A cover for the air-pressure sensor that holds a toy quadcopter at its height; 200,000 a year.

- It must let slow changes of pressure through, but keep out light and the rotors' gusts.
- Datum: sensor centre, on the board's top face.
- Below: an adhesive frame, 6.2 × 6.7 mm outside, with a 3.4 × 3.9 mm window. Its top is 1.5 mm above the board.
- Above: an aerial wire, 0.5 mm thick, runs along the longer side, 2.4 mm inboard of the centre. Its underside is 2.9 mm above the board. The cover steadies it with a dab of glue.
- The canopy slopes down outboard. It is 3.3 mm above the board at 3.1 mm from the centre.
- Dry indoor air with dust.

Air has to pass but gusts and light must not, which is what black open-cell foam does; a pale one would let light through. The pad is plain sheet with no adhesive of its own, since a film of glue over the window would close the pores. The frame below supplies the bond.

It takes the frame's outline, 6.2 × 6.7 mm with 1 mm corners, so the whole rim is bonded and the window is covered by 1.4 mm all round.

At 1.5 mm thick, its top lies 3.0 mm above the board. The aerial therefore beds 0.1 mm into it and rests there before it is glued, over the rim and clear of the window. The canopy stays 0.3 mm above the outboard edge. A flat outline in soft sheet is cut on a steel-rule die.

The part in CadQuery (millimetres):

```python
"""Barometer foam. Plain open-cell pad, with no adhesive, that keeps light and draught off the barometer and lets the air through. z = 0 is its underside, on the adhesive frame, 1.5 above the board."""

import cadquery as cq

FOAM = (6.2, 6.7, 1.5)
FOAM_R = 1

result = (
    cq.Workplane("XY")
    .box(*FOAM, centered=(True, True, False))
    .edges("|Z")
    .fillet(FOAM_R)
)
```
